If the carriage of our stage runs away, a block under its table must meet a shock absorber at either end of the bridge. We need 40 of these blocks a year.

Datum: carriage in mid-travel (x 0), the absorbers' axis (y 0) and the table's underside (z 0). The absorbers' caps are 15 mm across, with their faces at x ±233 and their axis at z -20.5. Their stroke is 19 mm.

The carriage must travel 175 mm each way before contact. It is 250 mm long, and after the full stroke it must still not touch the bridge's feet, whose inner faces are at x ±322.

The block moves in a trough with its floor at z -38. A magnet track runs along one side, at y 11, and a beam along the other, at y -30.

With its payload, a 38.7 kg carriage at 2 m/s brings 77.4 J, and its motor adds 298 N × 19 mm = 5.7 J. Over 19 mm that makes at least 4.4 kN.

Travel and feet leave little choice of length. Above 2 × (233 - 175) = 116 mm the block would cut into the working travel. Below 110 mm the carriage would reach the feet before the absorber is spent. I take 113 mm, which leaves 1.5 mm for each.

The section is 18 × 30 mm. It covers the whole 15 mm cap, passes the magnet track with 2 mm to spare and stays 8 mm above the trough's floor.

Two 4 mm dowels carry the blow, so the screws needn't slip into bearing: 4400 N / (2 × 12.6 mm²) = 175 MPa in shear, which steel pins hold. In the block they bear on 2 × 4 × 6 mm, or 92 MPa, a third of the yield strength of 6061-T6. The blow also tips the block with 4.4 kN × 20.5 mm = 90 N·m. Two M6 screws, 70 mm apart, hold that with at most about 1.3 kN on one of them. Their heads are sunk 10 mm into the underside.

The block is milled and hard anodised.

CAD program (build123d, mm):

```python
"""Striker. Hangs under z = 0, and meets a shock absorber with each end."""

from build123d import *

UP = (0, 0, 1)
DOWN = (0, 0, -1)
BOTH = (-1, 1)
HANGING = (Align.CENTER, Align.CENTER, Align.MAX)
CLEARANCE = {3: 3.4, 4: 4.5, 5: 5.5, 6: 6.6, 10: 11}
COUNTERBORE = {3: 6, 4: 7.5, 5: 9.5, 6: 11, 10: 18}
DOWEL_D = 4
DOWEL_L = 12
STRIKER_L, STRIKER_W, STRIKER_HIGH, STRIKER_BEVEL = 113, 18, 30, 1
STRIKER_SCREW_X, STRIKER_SCREW_SUNK, STRIKER_DOWEL_X = 35, 10, 15


def facing(point, way):
    """A place whose z axis points along way."""
    return Location(Plane(point, z_dir=way))


def step_drill(*steps):
    """The room of a stepped hole along +z, from (diameter, depth) of each step, the widest first."""
    corners, z = [(0, 0, 0)], 0
    for d, depth in steps:
        corners += [(d / 2, 0, z), (d / 2, 0, depth)]
        z = depth
    return Solid.revolve(Face(Wire.make_polygon([*corners, (0, 0, z)])), 360, Axis.Z)


def stepped(mouths, way, *steps):
    with Locations(*[facing(mouth, way) for mouth in mouths]):
        add(step_drill(*steps), mode=Mode.SUBTRACT)


def drilled(mouths, way, d, depth):
    stepped(mouths, way, (d, depth))


def counterbored(mouths, way, size, sunk, through):
    stepped(mouths, way, (COUNTERBORE[size], sunk), (CLEARANCE[size], through))


with BuildPart() as striker:
    Box(STRIKER_L, STRIKER_W, STRIKER_HIGH, align=HANGING)
    chamfer(striker.edges().filter_by(Axis.Z), STRIKER_BEVEL)
    counterbored([(i * STRIKER_SCREW_X, 0, -STRIKER_HIGH) for i in BOTH], UP, 6, STRIKER_SCREW_SUNK, STRIKER_HIGH)
    drilled([(i * STRIKER_DOWEL_X, 0, 0) for i in BOTH], DOWN, DOWEL_D, DOWEL_L / 2)

result = striker.part
```
